- Design the core of a three-phase line choke that smooths the mains current of a 4 kW motor drive. Each phase needs about 1.6 mH from 50 turns.
- Datum: the line through two tapped M4 posts, 64 mm apart, whose flat tops carry the part.
- Three wound bobbins slide on, side by side at 32 mm pitch, the middle one midway between the posts. Each bore narrows to 16.4 mm along the row and 32.4 mm along the posts. They reach from 8 to 55.6 mm from the datum.
- A separate yoke closes the magnetic path. Its near face lies 57 mm from the datum, behind a non-magnetic gap of 1 mm.
- Current: 12 A continuous, 13.5 A in overload (about 22 A peak, as the drive's rectifier does not draw a sine), 50 or 60 Hz.
- A casting wall stands 9.3 mm behind the datum.
- The choke is cast in resin after fitting.
- 20,000 a year.

The inductance sets the iron's section: 1.6 mH × 1 mm / (µ0 × 50²) = 509 mm². Limbs of 16 × 32 mm give 512 mm² and slide into the bobbins with 0.4 mm of play. In overload the rectifier draws about 16 A of direct current through two phases at a time, with 6 A of ripple on top. At this peak of 22 A the flux density is µ0 × 50 × 22 / 1 mm = 1.4 T, which leaves a small reserve before the steel saturates.

Back and limbs are one comb, so the bobbins go on from the open end and each limb has only one gap. The limbs are 48 mm long and end 1 mm short of the yoke. The back has to carry an outer limb's whole flux, so it is also 16 mm deep. It is centred on the posts, with two 4.5 mm holes for the M4 screws.

Solid steel would heat up with eddy currents. The core is therefore a stack of 64 sheets, each 0.5 mm thick, in M400-50A. They are stamped and interlocked in the die, then impregnated.

The model, in build123d:

```python
"""Choke core.

X = 0 is the middle of core and yoke together: the line through the posts lies at X = -32.5, and their tops at Z = 0.
"""

from math import radians, tan
from build123d import *

SIDES = (-1, 1)
M4_CLEAR = 4.5
LIMB = 16
STACK = 32
AIR_GAP = 1
CORE_SIZE, WINDOW_L, LIMB_PITCH = 5 * LIMB, 3 * LIMB, 2 * LIMB
YOKE_X = (WINDOW_L + AIR_GAP + LIMB) / 2
LIMBS = [k * LIMB_PITCH for k in (-1, 0, 1)]


def lean(length, angle):
    return length * tan(radians(angle))


def pins(at, d, z0, z1, draft=0, mode=Mode.ADD, r=0):
    """Round bosses, d across at z0, which narrow by the draft toward z1; their far edges are rounded by r."""
    with BuildPart(mode=Mode.PRIVATE) as pin:
        if draft:
            Cone(d / 2, d / 2 - lean(abs(z1 - z0), draft), abs(z1 - z0))
        else:
            Cylinder(d / 2, abs(z1 - z0))
        if r:
            fillet(pin.edges().sort_by(Axis.Z)[-1], r)
    with Locations(*[Location((x, y, (z0 + z1) / 2), (0 if z1 > z0 else 180, 0, 0)) for x, y in at]):
        add(pin.part, mode=mode)


def holes(at, d, z0, z1, draft=0, r=0):
    pins(at, d, z0, z1, draft, Mode.SUBTRACT, r)


with BuildPart() as core:
    with BuildSketch():
        with Locations((-YOKE_X, 0)):
            Rectangle(LIMB, CORE_SIZE)
        with Locations(*[(-AIR_GAP / 2, y) for y in LIMBS]):
            Rectangle(WINDOW_L, LIMB)
    extrude(amount=STACK)
    holes([(-YOKE_X, s * LIMB_PITCH) for s in SIDES], M4_CLEAR, 0, STACK)

result = core.part
```
